Please design the mount for the gearmotor that drives a planter's seed elevator. It hangs from a frame rail of 20 mm square steel tube.

Zero is the motor's axis, which is level and square to the rail. The rail's underside is 42 mm above it. The motor stands on the inboard side, and its mounting face should lie 4 to 8 mm inboard of the rail's inner face.

The motor has three M6 threads, 13 mm deep, on a 66 mm circle: one straight behind the axis, the others 60° above and below the forward direction. Its 15 mm shaft sticks out about 60 mm past the mounting face, under the rail. Motor and shaft are joined on the bench and must then rise into place from below.

Peak torque is 14 N m. The elevator chain also pulls the motor up with 100 N, acting 28 mm inboard of the face. Dusty, ten a year.

The shaft can't be threaded through a closed hole, because it arrives with the motor already on it. So the mount is a flat plate with a slot 17 mm wide, open at the bottom, which lets the 15 mm shaft rise to its place with 1 mm all round.

The plate is S235, 4.76 mm thick, which sets the motor's face within the asked range. It is laser cut with its holes and needs no bend. It measures 78 × 98 mm and laps 14 mm up the rail's inner face, where it is welded. It reaches 45 mm behind the axis but only 33 mm ahead, since the rear screw lies further out than the front two. The three holes are 6.6 mm.

The chain's pull bends it by 100 × 28 = 2,800 N mm. Over a modulus of 78 × 4.76² / 6 = 294 mm³ that is about 10 MPa. The motor's torque acts in the plate's own plane, where it is far stiffer.

The part in CadQuery (millimetres):

```python
"""Elevator motor plate. From the motor's axis, x points forward, y up and z inboard; the motor's face lies on z = 0."""

import cadquery as cq

TUBE = 20
HALF = TUBE / 2
PLATE = 4.76
CLEAR = {3: 3.4, 4: 4.5, 5: 5.5, 6: 6.6, 8: 9, 10: 10.2, 12: 12.5}  # holes for screws
TOP = 400
MID, UNDER = TOP - HALF, TOP - TUBE
SHAFT_D = 15
BLOCK_H = 22
LOW_SHAFT_Z = UNDER - TUBE - BLOCK_H  # height of the motor's axis, 42 under the rail
GEARMOTOR_PCD = 66
GEARMOTOR_BOLTS = (60, 180, 300)

plate = (
    cq.Workplane("XY", origin=(-6, -42, -PLATE))
    .box(78, 42 + MID + 4 - LOW_SHAFT_Z, PLATE, centered=(True, False, False))
    .edges("|Z")
    .fillet(6)
    .copyWorkplane(cq.Workplane("XY"))
    .pushPoints([(0, -30)])
    .slot2D(60 + SHAFT_D + 2, SHAFT_D + 2, 90)  # the shaft comes in from below
    .cutBlind(-PLATE)
    .polarArray(GEARMOTOR_PCD / 2, GEARMOTOR_BOLTS[0], 360, len(GEARMOTOR_BOLTS))
    .hole(CLEAR[6])
)

result = plate
```
